- The black screen of a dummy tablet that a show figure holds.
- Datum: the centre of the board's front, x to the right, y up.
- Board: painted plywood, 226 x 322, hollowed behind the screen except for its rim, a rib and a land.
- Board notches: at the top, 132 wide narrowing to 116, 12 deep; at both sides, 9 deep, from 12 to 66 above the lower edge. They must stay open.
- A grey patch of about 40 x 90, centred at (−47, −76), must show, with a thin grey line below it. The land behind them is 60 wide.
- The figure's hand grips over board and screen, in a jaw made for 28 in all; the board is 25.
- Pressed by fingers; the board carries larger loads.
- Outdoors, wiped clean.
- 20 a year.

Black cast acrylic already looks like a screen, wipes clean and needs no paint. The jaw leaves 3 mm for it, so it is 3 mm sheet, laser-cut and glued to the board.

The sheet is 218 x 314 mm, which leaves a 4 mm border of board all round, so a knock on the edge meets wood before acrylic.

The outline steps round the notches. The top edge has its own cut-out, 9 mm deep with slanted sides. Along the side notches the sheet is 6 mm narrower on each side, which keeps it 1 mm back from their straight inner edge. Above that it widens again along a slant, from 62 to 72 mm above the board's lower edge. A slant 6 mm lower would cover about 2 mm of the notches' upper inner corners, which must stay open; this one leaves 1 mm clear there too.

The grey patch needs no extra part: a window of 40 x 88 mm and a slot of 54 x 4 mm below it show the painted board. The land is wider than both, so their edges are backed. Outer corners and the window have 3 mm radii, so that cracks have no sharp corner to start from.

CAD program (build123d, mm):

```python
"""Tablet face. z = 0 is the screen's front; the board's front, the brief's datum, lies at z = -3."""

import math
from build123d import *

TABLET_SIZE = (226, 322)
SCREEN_THICK = 3
TABLET_BORDER = 4
PATCH_SIZE, PATCH_AT = (40, 88), (-47, -76)


def outline(corners):
    """A polygon through (u, v) or (u, v, radius of that corner)."""
    if sum(a[0] * b[1] - a[1] * b[0] for a, b in zip(corners, [*corners[1:], corners[0]])) < 0:
        corners = corners[::-1]
    points, turns = [Vector(c[:2]) for c in corners], []
    for k, corner in enumerate(corners):
        here, radius = points[k], corner[2] if len(corner) > 2 else 0
        before, after = (points[k - 1] - here).normalized(), (points[(k + 1) % len(points)] - here).normalized()
        reach = radius / math.tan(math.radians(before.get_angle(after)) / 2)
        turns.append((here + before * reach, here + after * reach, -before))
    with BuildSketch(mode=Mode.PRIVATE) as shape:
        with BuildLine():
            for (start, end, way), following in zip(turns, [*turns[1:], turns[0]]):
                if (end - start).length > 1e-6:
                    TangentArc(start, end, tangent=way)
                Line(end, following[0])
        make_face()
    return shape.sketch


def both(half):
    """Corners of one side, then those of the other side on the way back."""
    return [*half, *[(-c[0], *c[1:]) for c in reversed(half)]]


x, y = (s / 2 - TABLET_BORDER for s in TABLET_SIZE)
with BuildPart() as face:
    extrude(outline(both([(x - 6, -y, 3), (x - 6, -y + 58, 3), (x, -y + 68, 3), (x, y, 3), (66, y, 3), (58, y - 9, 3)])), SCREEN_THICK, dir=(0, 0, -1))
    with BuildSketch():
        with Locations(PATCH_AT):
            RectangleRounded(*PATCH_SIZE, 3)
        with Locations((PATCH_AT[0], PATCH_AT[1] - PATCH_SIZE[1] / 2 - 8)):
            SlotOverall(PATCH_SIZE[0] + 14, 4)
    extrude(amount=-SCREEN_THICK, mode=Mode.SUBTRACT)

result = face.part
```
